This box holds a small quadcopter's camera and lets it tilt 30 degrees. Origin: middle of the tilt axis (x); lens toward -y, z up.

- Module: board 15 x 12.4 mm, front face at y 1.8, held by 1.4 mm screws at (6, 4.7) and (-6, -4.7) in x, z, which reach y -1. Lens holder 11.6 mm across, to y -4.4; 10 mm barrel beyond.
- Rear cover: flush at y 5.1, x ±7.55, z -6.3 to 7.5, with a top tongue running forward to y 1.1.
- Three 0.4 mm wires leave downward at y 3.3.
- Ears: inner faces x ±9.2, each with an upward-open saddle 3.3 mm wide, floor at x ±9.6.
- Pivot screws: 1.4 mm thread, from x ±9.5 inward for 2.8. O-rings 3 x 1.2 must hold the angle.
- Room: radius 10.7 about the axis, less two tilt stops 1.2 mm thick at x ±7.1. The box's lower rear edge meets their posts at y 5.1 when level, and its underside meets their ramps at 30 degrees.

Fingers push with 20 N from behind, from the side or on the lens. 100,000 a year.

PC takes the pushes and holds small threads, and moulding along the lens axis forms the whole box, with a slide each side for the pivots. It measures 17.6 x 15 x 10.2 mm with 1.1 mm walls, which leaves 0.4 mm to each ear.

A 12 mm front opening clears the lens holder by 0.2 mm all round. Two corner bosses end at y 1.8 to seat the board and take its screws. The top is notched for the cover's tongue, the bottom for the wires.

On each side a 3.2 mm spigot stretches the O-ring slightly, so it stays put during assembly, and then drops into the ear's saddle. The ring's floor lies 0.96 mm from the ear, which squeezes the 1.2 mm cord by 20%. A collar round it deepens the pocket. That pocket thins the wall to about 0.6 mm, so pads back it inside. A rib behind each spigot gives the pivot screw a hold for nearly all its 2.8 mm of thread.

The part in CadQuery (millimetres):

```python
"""Camera housing."""

from math import radians, tan
import cadquery as cq

CAM_W, CAM_D, CAM_H = 17.6, 10.2, 15
DRAFT = 0.7
SLOPE = tan(radians(DRAFT))
LEAD_IN = 0.3
PILOT_PC = 1.2
SHOULDER_L = 1.2
WALL = 1.1
EAR_IN = 9.2
EAR_WEB = 1.5
CAM_R, LENS_HOLE, STRIP_Y = 1, 12, 1
SENSOR_Y = 1.8
CAM_RIB_X, CAM_RIB_H, POCKET_PAD = 6.1, 3, (0.6, 7.3)
CAM_SCREWS, CAM_BOSS_D, BACK_GAP = [(side * 6, side * 4.7) for side in (1, -1)], 3.3, 0.1
LEAD_NOTCH_W = 4
RING_BORE, RING_CORD, RING_SQUEEZE, RING_POCKET_D = 3, 1.2, 0.2, 6.1  # O-ring 3 x 1.2
SPIGOT_D = RING_BORE + 0.2
RING_COLLAR_D, RING_COLLAR_X = 7.1, EAR_IN - 0.22
RING_FLOOR, SPIGOT_X = EAR_IN - RING_CORD * (1 - RING_SQUEEZE), EAR_IN + EAR_WEB - SHOULDER_L
PCB_T = 0.8


def drafted(width, height, y_wide, y_narrow, at=(0, 0), radius=0):
    """A block that is width x height at y_wide and tapers by the draft toward y_narrow; at is its x and z."""
    less = abs(y_narrow - y_wide) * SLOPE
    sections = []
    for y, inset in ((y_wide, 0), (y_narrow, less)):
        section = cq.Sketch().rect(width - 2 * inset, height - 2 * inset)
        if radius:
            section = section.vertices().fillet(radius - inset)
        sections.append(section.moved(cq.Location(cq.Vector(at[0], -at[1], y))))
    along_y = cq.Plane(origin=(0, 0, 0), xDir=(1, 0, 0), normal=(0, 1, 0))
    return cq.Workplane(along_y).placeSketch(*sections).loft(ruled=True)


def turned(base, way, *outline):
    """A solid of revolution that stands on base and points along way, from its outline in radius and height."""
    piece = cq.Workplane("XZ").polyline(outline).close().revolve(360, (0, 0, 0), (0, 1, 0))
    return cq.Workplane(obj=piece.val().moved(cq.Location(cq.Plane(origin=base, normal=way))))


def pilot(diameter, mouth, way, depth):
    """A screw's pilot hole with its lead-in."""
    r = diameter / 2
    return turned(mouth, way, (0, 0), (r + 0.15, 0), (r, LEAD_IN), (r, depth), (0, depth))


def ring_seat(side):
    """The workplane on the floor of the ring's pocket, facing outward."""
    return cq.Workplane(cq.Plane(origin=(side * RING_FLOOR, 0, 0), xDir=(0, 1, 0), normal=(side, 0, 0)))


def housing_room():
    return drafted(CAM_W - 2 * WALL, CAM_H - 2 * WALL, CAM_D / 2, WALL - CAM_D / 2)


def housing_notches():
    """One in the top for the back's tongue, one in the bottom for the lead."""
    return [drafted(CAM_W - 2 * WALL, 2 * (WALL + 2 * BACK_GAP), CAM_D / 2, STRIP_Y, (0, CAM_H / 2)),
            drafted(LEAD_NOTCH_W, 4, CAM_D / 2, SENSOR_Y + PCB_T, (0, -CAM_H / 2))]


def pivot_pilot(side):
    return pilot(PILOT_PC, (side * SPIGOT_X, 0, 0), (-side, 0, 0), SPIGOT_X - CAM_RIB_X + 0.1)


def ring_pocket(side):
    return ring_seat(side).circle(RING_POCKET_D / 2).circle(SPIGOT_D / 2).extrude(2 * WALL)


def back_pilots():
    return [pilot(PILOT_PC, (x, SENSOR_Y, z), (0, -1, 0), SENSOR_Y + CAM_D / 2 - WALL - 0.2) for x, z in CAM_SCREWS]


def make_camera_housing():
    spigot = SPIGOT_X - RING_FLOOR
    housing = drafted(CAM_W, CAM_H, CAM_D / 2, -CAM_D / 2).edges("not >Y").fillet(CAM_R)
    housing = housing.cut(housing_room())
    for side, (x, z) in zip((1, -1), CAM_SCREWS):
        # A rib takes the pivot screw, a corner boss the back's screw; both seat the sensor board
        width = CAM_W / 2 - WALL / 2 - CAM_RIB_X
        housing = (
            housing
            .union(drafted(width, CAM_RIB_H, WALL - CAM_D / 2, SENSOR_Y, (side * (CAM_RIB_X + width / 2), 0)))
            .union(drafted(2 * POCKET_PAD[0], POCKET_PAD[1], WALL - CAM_D / 2, SENSOR_Y, (side * (CAM_W / 2 - WALL), 0)))  # backs the ring's pocket
            .union(drafted(CAM_BOSS_D + 0.8, CAM_BOSS_D + 0.8, WALL - CAM_D / 2, SENSOR_Y, (x + side * 0.4, z + side * 0.4), CAM_BOSS_D / 2))
        )
        # A collar deepens the ring's pocket; the spigot carries the ring and seats the screw's shoulder
        housing = (
            housing
            .union(ring_seat(side).circle(RING_COLLAR_D / 2).extrude(RING_COLLAR_X - RING_FLOOR))
            .union(turned((side * RING_FLOOR, 0, 0), (side, 0, 0),
                          (0, 0), (SPIGOT_D / 2, 0), (SPIGOT_D / 2, spigot - 0.2), (SPIGOT_D / 2 - 0.2, spigot), (0, spigot)))
        )
    housing = housing.cut(cq.Workplane("XZ", origin=(0, -CAM_D / 2, 0)).circle(LENS_HOLE / 2).extrude(-WALL))
    pivots = [make(side) for side in (1, -1) for make in (pivot_pilot, ring_pocket)]
    for tool in [*housing_notches(), *back_pilots(), *pivots]:
        housing = housing.cut(tool)
    return housing


result = make_camera_housing()
```
